Four splayed legs carry a 27 kg spraying drone and its tank. Each leans 21° from upright. Distances run down the leg from its upper end.

- Upper end: a 22.2 mm socket, 36 mm deep, with an M4 cross bolt at 22 mm.
- Lower end: a fitting with a shoulder at 388 mm and a plug 30 mm long, turned 0.3 mm smaller than the leg's bore. Its M4 cross bolt is 16 mm above the shoulder. The skid's axis lies 18 mm below the shoulder.
- Both bolts run fore and aft; the leg leans sideways.
- A split collar with a 22.2 mm bore goes on over the upper end and grips at about 139 mm.
- Landing load: 240 N upward at the skid.
- Outdoors in spray and stubble. 800 a year; no carbon fibre.

Because the leg leans, a landing bends it. The worst section is at the mouth of the upper socket, 370 mm from the skid's axis. The sideways lever is 370 × sin 21° = 133 mm, and the moment 240 × 0.133 = 32 N·m.

A 22 mm tube with a 1 mm wall has a section modulus of 331 mm³, so it sees 96 MPa. 7075-T6 yields near 500 MPa, which leaves a reserve for a landing on one skid.

The outside stays plain over the full 388 mm, since the collar must slide along it and the upper socket takes the same diameter; the lower fitting plugs into the bore. The two 4.2 mm holes, at 22 and 372 mm, go through both walls fore and aft. That puts them on the neutral line of the sideways bending.

The tube is sawn square, because its ends seat on the socket's floor and the lower shoulder. Then it is drilled and painted.

The part in build123d (millimetres):

```python
"""Leg."""

from build123d import *

LEG_D, LEG_WALL, LEG_L = 22, 1, 388
BRACKET_HEAD = 16
BRACKET_BOLT = 38
TEE_UP = 18
TEE_BOLT = 34
X = Vector(1, 0, 0)
Y = Vector(0, 1, 0)


def rod(at, way, d, length, mode=Mode.ADD):
    add(Solid.make_cylinder(d / 2, length, Plane(Vector(at), z_dir=way)), mode=mode)


def bore(at, way, d, depth, lead_in=0):
    """A flat-bottomed or through hole from the face at `at`."""
    rod(at, way, d, depth, Mode.SUBTRACT)
    if lead_in:
        add(Solid.make_cone(d / 2 + lead_in, d / 2, lead_in, Plane(Vector(at), z_dir=way)), mode=Mode.SUBTRACT)


LEG_BOLT_HOLE = 4.2
LEG_TUBE_HOLES = [(BRACKET_BOLT - BRACKET_HEAD, Y, LEG_BOLT_HOLE, True), (LEG_L + TEE_UP - TEE_BOLT, Y, LEG_BOLT_HOLE, True)]
d = LEG_D
wall_thickness = LEG_WALL
length = LEG_L
holes = LEG_TUBE_HOLES

with BuildPart() as piece:
    with BuildSketch(Plane.YZ):
        Circle(d / 2)
        Circle(d / 2 - wall_thickness, mode=Mode.SUBTRACT)
    extrude(amount=length)
    for x, way, size, both in holes:
        bore(X * x + way * d, -way, size, 2 * d if both else d)

result = piece.part
```
